- Carries the wire winding of a braiding machine bobbin, with a drive plug fixed permanently in each end.
- Datum: axis and mid-length; both ends alike.
- Plug, in PA6-GF30: head Ø34 from 40 to 38 mm, with a flat shoulder beneath; 45° cone from Ø30.7 at 38 to Ø26.6 at 35.95; parallel to 32.75; Ø25.8 to 30; Ø18.8 to 28.
- The plug brings 2 N m, and 200 N through its shoulder.
- The machine's Ø11 spindle passes along the axis through both plugs and all between them.
- Machine faces at ±40 mm may touch only the plugs. Clear space: Ø84.
- Winding: 207 cm³, ending 3 mm below the rim. It pushes each side outward with 1,500 N; 0.5 mm of spread allowed.
- The strand's start, 0.7 mm thick, is held at one end, inside the machine face, and its place is visible from the other.
- Indoors, light oil. Tool: two side slides at most.
- 50,000 a year.

The 1,500 N side thrust decides the flanges. They taper from 6 mm at the root, of which the recess round the plug leaves 4.5 mm, to 3 mm at the rim, with an R2 fillet, in PA6-GF30 for stiffness. At 80 mm diameter on a 34 mm barrel they hold 234 cm³.

The plug's material and its Ø26.6 land suit an ultrasonic shear weld, so each seat is Ø26 and parallel: 0.3 mm a side to melt. A flat floor at 38 mm stops the plug's shoulder and takes its thrust.

The piece is injection moulded. Two side jaws form the barrel and the 5 degree inner flange faces; two end cores form a hollow drafted 1 degree. The gate at mid-length is drilled out at 25 mm, away from the wire.

A 1.5 mm hole takes the strand's start, and a groove leads it into the 1.5 mm gap round the plug. A sunk arrow on the opposite flange marks the hole. The flange faces end at 39.5 mm, clear of the machine, but an arrow raised by 0.3 mm would stand to 39.8 mm and have only 0.2 mm left. At the 0.5 mm of spread allowed at the rim, its outer end would move out about 0.3 mm and rub on the machine. So the arrow is sunk, 0.3 mm deep.

CAD program (CadQuery, mm):

```python
"""Spool. Barrel and both flanges, about the middle of the barrel. The hub is the plug in each end."""

from math import radians, tan
import cadquery as cq

LENGTH = 80  # from hub face to hub face
DRAFT = 0.5
CORNER_R = 0.5  # inside corner of the recess
FLANGE_D = 80
FLANGE_ROOT = 6  # bears the side thrust of the full winding
FLANGE_RIM, RIM_R = 3, 1.5
CROWN_D, CROWN_DROP, CROWN_R = 70, 1, 10  # the outer face falls away to the rim
BARREL_D, ROOT_R = 34, 2
WAIST_D, WAIST_L = 25, 3.5  # the hollow's middle, where the gate is drilled out
RECESS_D = 37
RECESS_DEPTH = 1.5
ANCHOR_D, ANCHOR_AT = 1.5, 19.6  # from the axis, in line with the arrow
GROOVE_W, ANCHOR_R = 2.5, 0.4  # leads the strand's end over a rounded lip into the gap round the hub
ARROW_TIP, ARROW_NECK, ARROW_TAIL = 24.5, 28.2, 33.8  # from the axis
ARROW_HEAD_W, ARROW_SHAFT_W, ARROW_DEPTH = 4.2, 1.2, 0.3  # sunk, as a raised one would rub on the machine
HUB_D, HUB_PROUD = 34, 0.5
CONE_D, SEAT_D = 31.5, 26  # the barrel's 45 degree mouth and the parallel seat below it
SPIGOT_END = 10
SLOPE = tan(radians(DRAFT))
HEAD_H = HUB_PROUD + RECESS_DEPTH
SEAT_DEPTH = HEAD_H + (CONE_D - SEAT_D) / 2
SPOOL_END = LENGTH / 2 - HUB_PROUD
SHOULDER = SPOOL_END - RECESS_DEPTH
RIM_TOP = SPOOL_END - CROWN_DROP

root, crown = (BARREL_D / 2, SPOOL_END - FLANGE_ROOT), (CROWN_D / 2, SPOOL_END)
rim = (FLANGE_D / 2, RIM_TOP - FLANGE_RIM), (FLANGE_D / 2, RIM_TOP)
recess = (RECESS_D / 2, SHOULDER)
section = cq.Sketch().polygon([
    (WAIST_D / 2, 0), (BARREL_D / 2, 0), root, *rim, crown, (RECESS_D / 2 + RECESS_DEPTH * SLOPE, SPOOL_END), recess,
    (CONE_D / 2, SHOULDER), (SEAT_D / 2, LENGTH / 2 - SEAT_DEPTH), (SEAT_D / 2, LENGTH / 2 - SPIGOT_END),
    (WAIST_D / 2, WAIST_L / 2), (WAIST_D / 2, 0),
])
for corner, radius in (
    (root, ROOT_R), (rim[0], RIM_R), (rim[1], RIM_R), (crown, CROWN_R), (recess, CORNER_R),
):
    section = section.vertices(cq.NearestToPointSelector(corner)).fillet(radius).reset()

spool = (
    cq.Workplane("XZ")
    .placeSketch(section)
    .revolve(360, (0, 0), (0, 1))
    .mirror("XY", union=True)
)

# Groove under the lower flange, from the anchor hole to the gap round the hub
groove = (
    cq.Workplane("XY", origin=(0, -(ANCHOR_AT + HUB_D / 2) / 2, -SPOOL_END))
    .slot2D(ANCHOR_AT - HUB_D / 2 + GROOVE_W, GROOVE_W, 90)
    .extrude(RECESS_DEPTH, taper=DRAFT)
)
spool = spool.cut(groove)

# Anchor hole for the strand's end
anchor = cq.Workplane("XY").center(0, -ANCHOR_AT).circle(ANCHOR_D / 2).extrude(-SPOOL_END)
spool = (
    spool.cut(anchor)
    .edges(cq.NearestToPointSelector((0, -ANCHOR_AT, -SHOULDER)))
    .fillet(ANCHOR_R)
)

# Sunk arrow, which shows from above where the anchor hole lies
arrow = (
    cq.Workplane("XY", origin=(0, 0, SPOOL_END))
    .polyline([
        (0, -ARROW_TIP),
        (-ARROW_HEAD_W / 2, -ARROW_NECK),
        (-ARROW_SHAFT_W / 2, -ARROW_NECK),
        (-ARROW_SHAFT_W / 2, -ARROW_TAIL),
        (ARROW_SHAFT_W / 2, -ARROW_TAIL),
        (ARROW_SHAFT_W / 2, -ARROW_NECK),
        (ARROW_HEAD_W / 2, -ARROW_NECK),
    ])
    .close()
    .extrude(-ARROW_DEPTH)
)

result = spool.cut(arrow)
```
